The glass door of a fireplace lifts for tending the fire and also swings out for cleaning, and this part is the lifting half that carries the hinged half. Heights are from its lower edge. Its rear slides on a soft seal, 427 to 439 mm from centre up both sides and 598 to 610 mm high across the top. In front it carries a glazed frame, 791 x 537 mm, 8 kg, centred 316 mm up, with a 746 x 500 mm view; the hinges, at 80 and 528 mm, take its weight and about 70 N each sideways when it stands open. Guide blocks 25 and 28 mm deep join its sides, 440 mm from centre. At 58 mm, a tongue 8 mm thick on the glazed frame must swing through it, 23 mm long from the left hinge axis, 403.5 mm from centre. A 6 mm transport pin crosses in front of the left edge at 593 mm, its axis 40.5 mm from the rear face, and must block lifting. Room air should wash the glass. Output is 600 a year.

The seal needs a flat back and the guide blocks need deep sides, which a shallow tray gives in one piece. It is 2 mm S235, 880 x 631 mm, laser-cut, with all four edges folded forward 34 mm, then welded and painted. The edges keep the sheet straight against the seal and give the guide blocks a seat.

The window is 765 x 511 mm: larger than the view, so it doesn't show, and smaller than the glazed frame, which overlaps it by 13 mm all round.

Below that frame, six slots of 100 x 10 mm let in 5,900 mm² of air. They can't be shut, so the fire is never starved, but the user can't throttle this air either.

A small window 12 mm high lets the tongue through with 2 mm above and below. An ear on the left edge reaches 10.5 mm forward and ends 2 mm under the transport pin.

CAD program (CadQuery, mm):

```python
"""Carriage, seen from the front: x to the right, y up, z forward.

The origin is the middle of the rear face, 315.5 mm above the lower edge.
Constants with _Z are heights in the fireplace, where the lower edge is at 142;
those with _Y are depths in it, growing to the rear, where the rear face is at 120.
"""

import cadquery as cq

PIN_Z_LEFT = 735
SILL_Z = 139
DOOR_HALF = 440
DOOR_HEIGHT = 631
PAD = (860, 16, 3)
DOOR_FOOT = SILL_Z + PAD[2]
DOOR_Z = DOOR_FOOT + DOOR_HEIGHT / 2
DOOR_T = 2
CARRIAGE_Y = 120
SASH_Y = 86
SASH_Z = 458
VENT_Z = 170
PANE = (781, 527, 5)
TAPE = 3
SASH_WIDTH, SASH_HEIGHT = (size + 2 * (TAPE + DOOR_T) for size in PANE[:2])
KNUCKLE_D = 16
LUG_T = 8
TONGUE_Z = 200
TONGUE_REACH = 23
TONGUE_WIDTH = 12
TONGUE_PLAY = 2
HINGE_X = -(SASH_WIDTH + KNUCKLE_D) / 2
TRACK_Y = (52, 107)
COLUMN_Y = sum(TRACK_Y) / 2
PIN_Y = COLUMN_Y
DOORSTOP_D = 6
UP = (True, True, False)


def fold(across, span, deep, t):
    """A folded strip along the +x edge of a tray: inside radius t, outside radius 2 t."""
    out = across / 2
    return (
        cq.Workplane("XZ")
        .moveTo(out - 3 * t, 0)
        .lineTo(out - 2 * t, 0)
        .tangentArcPoint((out, 2 * t), relative=False)
        .lineTo(out, deep)
        .lineTo(out - t, deep)
        .lineTo(out - t, 2 * t)
        .tangentArcPoint((out - 2 * t, t), relative=False)
        .lineTo(out - 3 * t, t)
        .close()
        .extrude(span / 2 - 2.5 * t, both=True)
    )


def tray(width, height, deep, t):
    """A plate on z = 0 with all four edges folded up."""
    pan = cq.Workplane("XY").box(width - 4 * t, height - 4 * t, t, centered=UP)
    for turn, (across, span) in zip((0, 90, 180, 270), [(width, height), (height, width)] * 2):
        pan = pan.union(fold(across, span, deep, t).rotate((0, 0, 0), (0, 0, 1), turn))
    return pan


def rounded_opening(x, y, width, height, radius):
    """A cutter for a round-cornered opening in the door's plate."""
    return (
        cq.Workplane("XY")
        .box(width, height, DOOR_T, centered=UP)
        .edges("|Z")
        .fillet(radius)
        .translate((x, y, 0))
    )


def stop_ear(t, x, y, z):
    """An ear on a door's side flange that lies under its doorstop pin."""
    top = z - DOORSTOP_D / 2 - 2 - DOOR_Z
    return cq.Workplane("XY").box(t, 30, 20).translate((x, top - 15, CARRIAGE_Y - y))


sash_opening = rounded_opening(0, SASH_Z - DOOR_Z, SASH_WIDTH - 26, SASH_HEIGHT - 26, 3)
vents = (
    cq.Workplane("XY", origin=(0, VENT_Z - DOOR_Z, 0))
    .rarray(110, 1, 6, 1)
    .slot2D(100, 10)
    .extrude(DOOR_T)
)
tongue_opening = rounded_opening(
    HINGE_X - 6, TONGUE_Z - DOOR_Z, TONGUE_REACH + TONGUE_WIDTH, LUG_T + 2 * TONGUE_PLAY, 2
)

carriage = (
    tray(2 * DOOR_HALF, DOOR_HEIGHT, CARRIAGE_Y - SASH_Y, DOOR_T)
    .cut(sash_opening)
    .cut(vents)
    .cut(tongue_opening)
    .union(stop_ear(DOOR_T, DOOR_T / 2 - DOOR_HALF, PIN_Y + 6, PIN_Z_LEFT))
)

result = carriage
```
